A capacitor's aluminium can sits at a live potential inside an earthed ring clamp, on an earthed chassis. This part insulates it and carries the printed rating.

- Can: 76.2 mm across, 143 mm long, edges rounded 3 mm at the base and 1.9 mm at the top.
- A rolled bead runs round the can from 6.8 to 17.1 mm below the rim, 1.8 mm deep.
- A loose insulating disc, 71 mm across and 0.5 mm thick, lies under the can and must be held there.
- Surface path from can to chassis round the disc's edge: at least 6.3 mm.
- At the top, the can's metal reaches in to 66.2 mm diameter and must be covered. Keep clear of terminals and vent, which lie within 49 mm diameter.
- Finished diameter 75.9 to 77.4 mm, for the clamp.
- 400 V DC, −40 to 105 °C.
- 100,000 a year.

A film shrunk on in hot air follows the can without glue and grips both ends. I use PET, because PVC softens at 105 °C. The stock is extruded shrink tube, cut over-long to allow for lengthwise shrinkage.

At 0.35 mm thick the film brings the can to 76.9 mm, inside the clamp's range.

Both ends fold in to a 58.5 mm opening. At the base the fold holds the disc over a ring 6.25 mm wide; with the two film thicknesses the surface path is about 7 mm. At the top it reaches 3.9 mm past the can's metal and still clears the terminals.

The film draws about 0.9 mm into the bead as it shrinks. At the base it runs straight from near the disc's edge to the wall, because shrinking film bridges a hollow corner.

The model, in build123d:

```python
"""Sleeve. As shrunk: folded over the base disc and the curl, and drawn part way into the bead."""

from build123d import *

CAN_D, CAN_H = 76.2, 143
CURL_R = 1.9
SLEEVE_T, SLEEVE_OPENING = 0.35, 58.5
HEEL, HEEL_R = 2.2, 1  # the film runs straight from the disc's edge to the wall
GROOVE_TOP, GROOVE_W, GROOVE_DEPTH, GROOVE_R = 7, 9.5, 1, 5  # where it sinks into the bead
DISC_T = 0.5
CAN_R = CAN_D / 2
CAN_Z = SLEEVE_T + DISC_T
RIM_Z = CAN_Z + CAN_H


def wall_section(corners, thickness, side=Side.LEFT):
    """A wall of even thickness beside a line through (u, v, corner radius) points."""
    with BuildSketch() as section:
        with BuildLine():
            FilletPolyline([c[:2] for c in corners], radius=[c[2] for c in corners[1:-1]])
            offset(amount=thickness, side=side)
        make_face()
    return section.sketch


groove_top = RIM_Z - GROOVE_TOP
with BuildPart() as sleeve:
    with BuildSketch(Plane.XZ):
        add(wall_section([
            (SLEEVE_OPENING / 2, SLEEVE_T, 0),
            (CAN_R - HEEL, SLEEVE_T, HEEL_R),
            (CAN_R, SLEEVE_T + HEEL, HEEL_R),
            (CAN_R, groove_top - GROOVE_W, GROOVE_R),
            (CAN_R - GROOVE_DEPTH, groove_top - GROOVE_W / 3, GROOVE_R),
            (CAN_R, groove_top, GROOVE_R),
            (CAN_R, RIM_Z, CURL_R),
            (SLEEVE_OPENING / 2, RIM_Z, 0),
        ], SLEEVE_T, Side.RIGHT))
    revolve(axis=Axis.Z)

result = sleeve.part
```
